Above the scanner slot of a delivery robot sits a hollow brow, open underneath. This part closes it from below. Take x outward from the robot's middle, y from the centreline and z from the ground.

- Scanner: axis at x 738, top at z 415, window from z 356 to 394, view up to 15° above level.
- Inside the brow, deck tubes have their undersides at z 468. The longest reach x 778.5 at y ±110. The side rails hang down to z 458 as far as x 630, and their brackets for the brow's corners to z 452 as far as x 706, at y ±390.
- The brow's wall is 2 mm aluminium, with inner faces at y ±463 and a nose at x 813, flat to y ±46, that falls back 17° to each side, with inside radii of 118 mm at the nose's corners and 68 mm at the sides'. The two are joined permanently.
- M6 nuts on the frame face outward at x 500, y ±130 and ±390, z 427.
- Screw heads 10.5 mm across at z 411.5, y ±177 stay accessible.
- Yearly need: 40.

The scanner wants this surface high, and the deck tubes want it low. I keep it level at z 440 out to x 668 and then let it rise 10°. Beside the scanner it is at z 452, and the body's edge is 298 mm away, so from mid-window the view reaches (452 - 375) / 298, or 14.5° up; a level sheet would cut it at 12°. A rise of 15° would put the sheet's upper face at z 472 under the longest tubes' ends, and hit them. At 10° there are 6.5 mm to spare there, and 3.3 mm under the corner brackets.

The inner edge turns down into a 22 mm flange with four 6.6 mm holes for the frame's nuts. It ends at z 418, just clear of the screw heads.

2 mm 5052 aluminium, laser cut and bent twice, matches the brow's wall for welding.

The model, in FreeCAD:

```python
"""Soffit. Closes the brow from below. It is drawn for the nose, which points to -x, so distances outward are negative here"""

import math
import FreeCAD as App
import Part
from FreeCAD import Vector

HALF_W = 465
DECK_Z = 500
COVER_T = 2
SLOT_X = 502  # the lidar slots run from here to nose and tail
SLOT_HIGH = 440
SLOPE_X = 668  # the brow opens out from here, for the lidar's fan
BROW_RISE = 10
CORNER_R = 70
NOSE_X, NOSE_VEE, NOSE_FLAT, NOSE_R = 815, 17, 46, 120
COVER_FLANGE = 22
COVER_SCREW_Y = (-390, -130, 130, 390)
BROW_SCREW_Z = 427
CLEAR = {3: 3.4, 4: 4.5, 5: 5.5, 6: 6.6, 8: 9, 10: 11, 12: 12.4, 20: 20.4}
X, Y, Z = Vector(1, 0, 0), Vector(0, 1, 0), Vector(0, 0, 1)


def sin(degrees):
    return math.sin(math.radians(degrees))


def cos(degrees):
    return math.cos(math.radians(degrees))


def tan(degrees):
    return math.tan(math.radians(degrees))


def outline(points):
    """A face through corners (x, y), or (x, y, radius) where they are rounded."""
    corners = []
    for i, p in enumerate(points):
        at = Vector(p[0], p[1], 0)
        r = p[2] if len(p) > 2 else 0
        if not r:
            corners.append((at,))
            continue
        before, after = points[i - 1], points[(i + 1) % len(points)]
        a = (Vector(before[0], before[1], 0) - at).normalize()
        b = (Vector(after[0], after[1], 0) - at).normalize()
        half = a.getAngle(b) / 2
        reach = r / math.tan(half)
        middle = at + (a + b).normalize() * (r / math.sin(half) - r)
        corners.append((at + a * reach, middle, at + b * reach))
    edges = []
    for i, corner in enumerate(corners):
        edges.append(Part.LineSegment(corners[i - 1][-1], corner[0]).toShape())
        if len(corner) == 3:
            edges.append(Part.Arc(*corner).toShape())
    return Part.Face(Part.Wire(edges))


def nose_line(inset=0, back=SLOT_X):
    """The nose in plan from its left side to its right, as corners with their radii."""
    side = HALF_W - inset
    half = [(-back, side, 0), (facet_x(side, inset), side, CORNER_R - inset), (inset - NOSE_X, NOSE_FLAT - inset * tan(NOSE_VEE / 2), NOSE_R - inset)]
    return [(x, -y, r) for x, y, r in half] + half[::-1]


def facet_x(y, inset=0):
    return (abs(y) - NOSE_FLAT) * tan(NOSE_VEE) + inset / cos(NOSE_VEE) - NOSE_X


BEYOND = NOSE_X + 20
BEND_R = 2 * COVER_T
BEND_X = -SLOPE_X + BEND_R * tan(BROW_RISE / 2)
BEND_Z = SLOT_HIGH + BEND_R


def on_bend(r, angle, y):
    """A point at radius r about the axis of the brow's bend, angle degrees up from the flat."""
    return Vector(BEND_X - r * sin(angle), y, BEND_Z - r * cos(angle))


def corner_y(x):
    """Half the width inside the nose, where its corner is round."""
    r = CORNER_R - COVER_T
    side = HALF_W - COVER_T
    middle_x = facet_x(side, COVER_T) + r * tan((90 - NOSE_VEE) / 2)
    return side - r + math.sqrt(r**2 - (x - middle_x) ** 2)


def beside_bend():
    """What lies outside the square-cut edge of the bend, on the +y side."""
    angles = [2.5 * i - 5 for i in range(9)]
    rims = []
    for r in (COVER_T / 2, BEND_R + COVER_T / 2):
        points = [on_bend(r, a, corner_y(on_bend(BEND_R, a, 0).x)) for a in angles]
        curve = Part.BSplineCurve()
        curve.interpolate(Points=points, Parameters=angles)
        rims.append(curve.toShape())
    return Part.makeRuledSurface(rims[0], rims[1]).extrude(Y * CORNER_R)


inside_nose = outline(nose_line(COVER_T, SLOT_X - 10)).extrude(Z * DECK_Z)

# the level part with its flange
section = outline([
    (BEND_X, SLOT_HIGH),
    (-SLOT_X, SLOT_HIGH, COVER_T),
    (-SLOT_X, SLOT_HIGH - COVER_FLANGE),
    (-SLOT_X + COVER_T, SLOT_HIGH - COVER_FLANGE),
    (-SLOT_X + COVER_T, SLOT_HIGH + COVER_T, 2 * COVER_T),
    (BEND_X, SLOT_HIGH + COVER_T),
])
section.rotate(Vector(), X, 90)
section.translate(Y * -HALF_W)
level = section.extrude(Y * 2 * HALF_W).common(inside_nose)

# the bend, its edges square to the sheet
start = Part.Face(Part.makePolygon([
    on_bend(BEND_R, 0, -HALF_W),
    on_bend(BEND_R, 0, HALF_W),
    on_bend(BEND_R - COVER_T, 0, HALF_W),
    on_bend(BEND_R - COVER_T, 0, -HALF_W),
    on_bend(BEND_R, 0, -HALF_W),
]))
beside = beside_bend()
bend = start.revolve(Vector(BEND_X, 0, BEND_Z), Y, BROW_RISE)
bend = bend.cut(beside).cut(beside.mirror(Vector(), Y))

# the slope, thickened square to its underside
top_z = SLOT_HIGH + (BEYOND - SLOPE_X) * tan(BROW_RISE)
underside = Part.Face(Part.makePolygon([
    on_bend(BEND_R, BROW_RISE, -HALF_W),
    on_bend(BEND_R, BROW_RISE, HALF_W),
    Vector(-BEYOND, HALF_W, top_z),
    Vector(-BEYOND, -HALF_W, top_z),
    on_bend(BEND_R, BROW_RISE, -HALF_W),
])).common(inside_nose).Faces[0]
slope = underside.extrude(Vector(sin(BROW_RISE), 0, cos(BROW_RISE)) * COVER_T)

soffit = level.fuse(bend).fuse(slope)
for y in COVER_SCREW_Y:
    soffit = soffit.cut(Part.makeCylinder(CLEAR[6] / 2, 16, Vector(-SLOT_X - 8, y, BROW_SCREW_Z), X))

result = soffit
Part.show(result)
```
